- Supports the free end of a robot gripper's pitch axis, opposite the motor.
- Datum: pitch axis; y across, z up. The inner face lies on the yoke.
- Bearing: 21 mm outside, 4 mm wide including a 0.8 mm flange, pressed in from the inner side.
- Yoke: two ears with M3 threads at y ±22, z −48.
- A plastic cover lies flat on the outer face, with a recess over the bearing, 21.6 mm across and 0.5 mm deep. Its inside allows R18.6 round the axis, y ±24.9 at z −28.5, and y ±27.1 from z −32 to −57.6.
- A clip for a flat lead is glued to the inner face at y −18, z −21.
- With 4 kg in the gripper, the bearing passes on about 120 N in the plate's plane.
- 240 a year, dry rooms.

The force lies in the plate's own plane, so a thin one is enough. Sideways, 120 N at 48 mm is 5.8 N m; a 3 mm plate about 49 mm wide sees some 5 MPa.

The bearing sets the thickness instead. Behind its flange 3.2 mm remain, and a 3 mm plate supports nearly all of that; the last 0.2 mm stands in the cover's recess. I laser-cut it from 6061, which is light at the far end of an arm, and ream the seat to 20.99 mm for the press fit, since a laser edge isn't round enough.

The shape follows the cover's inside with 0.3 mm to spare: round at the axis, narrow at the waist, wider at the foot where the screws are. Both M3 screws are countersunk, because the cover must lie flat over them. The inner face stays plain, so the lead's clip can be glued there.

CAD program (OpenSCAD, mm):

```openscad
// Idler cheek.

$fn = 96;

CLEAR = 3.4;  // M3
SUNK_HEAD = 2.24;  // ISO 10642: head across, by thread diameter
FORK = 31;
IDLER_T = 3;
LINK = 28.5;
BEARING = [15, 21, 4, 23, 0.8];  // F6702: bore, outside, wide, flange, flange wide
BEARING_SEAT = BEARING[1] - 0.01;  // K7
COIL_GAP = 2.5;  // the plate stands this much further out, which leaves room for two turns of the flat lead round the pitch axis
IDLER_IN = FORK + COIL_GAP;
YOKE_NOSE = 20;
YOKE_WAIST = 26.3;  // narrow enough to pass the robot's forearm with both wrist joints at an end of their range
YOKE_FLARE = [-28.5, -32];
YOKE_SCREWS = [for (y = [-22, 22]) [y, -48]];
YOKE_COVER_BOTTOM = -59;
inset = 1.7;
eps = 0.01;

// A hole down from z = 0, with a countersink at its mouth.
module sunk_hole(m, d, depth) {
    across = SUNK_HEAD * m;
    sink = (across - d) / 2;
    translate([0, 0, -depth - eps])
        cylinder(d = d, h = depth + 2 * eps);
    translate([0, 0, -sink])
        cylinder(r1 = d / 2, r2 = across / 2 + eps, h = sink + eps);
}

// The yoke cover's outline, or one that lies inside it.
module idler_outline(inset, corner) {
    knee = YOKE_FLARE[0];
    hip = YOKE_FLARE[1];
    half = LINK - inset;
    waist = YOKE_WAIST - inset;
    bottom = YOKE_COVER_BOTTOM + inset;

    // widens from the round nose about the pitch axis to the waist at knee
    hull() {
        circle(r = YOKE_NOSE - inset);
        translate([-waist, hip])
            square([2 * waist, knee - hip]);
    }

    // flares from the waist to the foot
    hull() {
        polygon([[-half, hip], [half, hip], [waist, knee], [-waist, knee]]);
        for (side = [-1, 1])
            translate([side * (half - corner), bottom + corner])
                circle(r = corner);
    }
}

module cheek() {
    difference() {
        linear_extrude(IDLER_T)
            idler_outline(inset, 2);
        translate([0, 0, -eps])
            cylinder(d = BEARING_SEAT, h = IDLER_T + 2 * eps);
        for (p = YOKE_SCREWS)
            translate([p[0], p[1], IDLER_T])
                sunk_hole(3, CLEAR, IDLER_T);
    }
}

translate([IDLER_IN, 0, 0])
    rotate([90, 0, 90])
        cheek();
```
